Needed: the housing that ties an actuator's barrel, its side-mounted servo motor and its belt cover together. Datum: the screw axis on the cover's joint face; x points to the motor, z to the barrel.

- Bearing seat on the barrel side: pilot 62 x 8 mm, held by four M8 screws on a 56.5 mm square, put in from the belt side. Thrust 7.5 kN; 25 kN when the piston runs onto its upper buffer, all of it drawn through these screws.
- Motor at x = 95, on the barrel side: 80 mm frame, pilot 70 x 3 mm, four M6 screws on a 90 mm circle. It must shift 3 mm either way to tension the belt. Its 47 mm pulley enters with it.
- The motor screws end in a loose clamp plate, 76 mm square with corners rounded to 7 mm, and 6 mm thick, which must not turn.
- The belt loop is 50 mm wide; its upper edge runs at z = 6.5.
- Cover: M6 screws at x = -39.5, 45 and 137.5, y = ±42.5; 4 x 12 mm dowels at (15, 43) and (110, -44.5).
- Height available: 30 mm. 600 a year.

Everything here is a matter of faces that must stay parallel, so the housing is milled from one 6061 block, 192 x 100 x 25 mm. The inside is cut 15 mm deep and leaves a 10 mm web for barrel and motor.

Three pockets overlap: 72 mm square for the barrel screws, 60 mm wide for the belt, and 83 x 77 mm for the clamp plate. The last leaves the plate half a millimetre a side, so it can slide but not turn.

The M8 heads are sunk 3 mm into the web. Without that they would stand only 0.5 mm from the belt; now the gap is 3.5 mm. At the upper buffer each screw is pulled with 25,000 / 4 = 6,250 N, and its preload must be higher than that. Tightened to 16 N m, it has about 16 / (0.2 x 0.008) = 10,000 N. Under each head, 10,000 / 69 = 145 MPa; even with the whole pull on top it is 16,250 / 69 = 236 MPa, just below the 240 MPa at which 6061-T6 may yield. The 25 N m usual for an 8.8 screw is too much here: it gives 226 MPa before any pull.

The motor's pilot recess, pulley opening and screw holes are all slots, 6 mm longer than wide, which gives the tension travel.

The model, in CadQuery:

```python
"""Belt housing."""

import math
import cadquery as cq

CLEAR = {3: 3.4, 4: 4.5, 5: 5.5, 6: 6.6, 8: 9, 10: 11, 16: 17.5}
CBORE = {6: 11, 8: 14, 10: 17.5}
LEAD_IN = 0.5
BOX_X, BOX_W = (-47, 145), 100
HOUSING_T = 25
BOX_BOLTS = [(x, y) for x in (-39.5, 45, 137.5) for y in (-42.5, 42.5)]
BOX_DOWELS, BOX_DOWEL_D, BOX_DOWEL_L = [(15, 43), (110, -44.5)], 4, 12
BELT_ROOM_W = 60
HOUSING_DEEP = 15
HEAD_ROOM, HEAD_SINK, PLATE_ROOM, ROOM_R = 72, 3, 77, 7
MOTOR_X, MOTOR_SLIDE = 95, 3  # the slots let the motor slide either way to tension the belt
MOTOR_PCD = 90
MOTOR_PILOT = 70
MOTOR_PILOT_H = 3
PULLEY_WAY = 56
TIE_SQUARE = 56.5
SEAT_PILOT_D = 62


def square(side):
    return [(x * side / 2, y * side / 2) for x in (-1, 1) for y in (-1, 1)]


def circle_points(d, angles):
    return [(d / 2 * math.cos(math.radians(a)), d / 2 * math.sin(math.radians(a))) for a in angles]


MOTOR_HOLES = circle_points(MOTOR_PCD, range(45, 360, 90))
TIE_HOLES = square(TIE_SQUARE)


def dowel_depths(length):
    """Reamed and drilled."""
    return length / 2 + 1, length / 2 + 3


def dowel_hole(d, length):
    """The hole as a solid with its lead-in at the origin, going up."""
    reamed, drilled = dowel_depths(length)
    r = d / 2
    return (
        cq.Workplane("XZ")
        .polyline([
            (0, 0),
            (r + LEAD_IN, 0),
            (r, LEAD_IN),
            (r, reamed),
            (r - 0.1, reamed),
            (r - 0.1, drilled),
            (0, drilled),
        ])
        .close()
        .revolve(360, (0, 0), (0, 1))
    )


HOUSING_ROOMS = [(0, HEAD_ROOM, HEAD_ROOM), (MOTOR_X / 2, MOTOR_X, BELT_ROOM_W), (MOTOR_X, PLATE_ROOM + 2 * MOTOR_SLIDE, PLATE_ROOM)]  # middle, length, width

housing = cq.Workplane("XY", origin=(sum(BOX_X) / 2, 0, 0)).box(
    BOX_X[1] - BOX_X[0], BOX_W, HOUSING_T, centered=(True, True, False)
)
for x, length, width in HOUSING_ROOMS:
    room = (
        cq.Workplane("XY", origin=(x, 0, 0))
        .rect(length, width)
        .extrude(HOUSING_DEEP)
        .edges("|Z")
        .fillet(ROOM_R)
    )
    housing = housing.cut(room)

# bearing seat with its lead-in
housing = (
    housing.cut(cq.Workplane("XY").circle(SEAT_PILOT_D / 2).extrude(HOUSING_T))
    .faces(">Z")
    .edges("%CIRCLE")
    .chamfer(LEAD_IN)
)

# tie bolts, heads sunk into the roof of the head room
ties = cq.Workplane("XY", origin=(0, 0, HOUSING_DEEP)).pushPoints(TIE_HOLES)
housing = housing.cut(ties.circle(CBORE[8] / 2).extrude(HEAD_SINK))
ties = cq.Workplane("XY", origin=(0, 0, HOUSING_DEEP)).pushPoints(TIE_HOLES)
housing = housing.cut(ties.circle(CLEAR[8] / 2).extrude(HOUSING_T))

# motor slots and pilot
motor = cq.Workplane("XY", origin=(MOTOR_X, 0, HOUSING_T))
housing = (
    housing.cut(
        motor.slot2D(2 * MOTOR_SLIDE + PULLEY_WAY, PULLEY_WAY)
        .extrude(HOUSING_DEEP - HOUSING_T)
    )
    .cut(
        cq.Workplane("XY", origin=(MOTOR_X, 0, HOUSING_T))
        .pushPoints(MOTOR_HOLES)
        .slot2D(2 * MOTOR_SLIDE + CLEAR[6], CLEAR[6])
        .extrude(HOUSING_DEEP - HOUSING_T)
    )
    .cut(
        cq.Workplane("XY", origin=(MOTOR_X, 0, HOUSING_T))
        .slot2D(2 * MOTOR_SLIDE + MOTOR_PILOT + 0.2, MOTOR_PILOT + 0.2)
        .extrude(-MOTOR_PILOT_H - 0.5)
    )
)

housing = housing.cut(
    cq.Workplane("XY").pushPoints(BOX_BOLTS).circle(3).extrude(HOUSING_T)  # M6
)
for x, y in BOX_DOWELS:
    housing = housing.cut(dowel_hole(BOX_DOWEL_D, BOX_DOWEL_L).translate((x, y, 0)))

result = housing
```
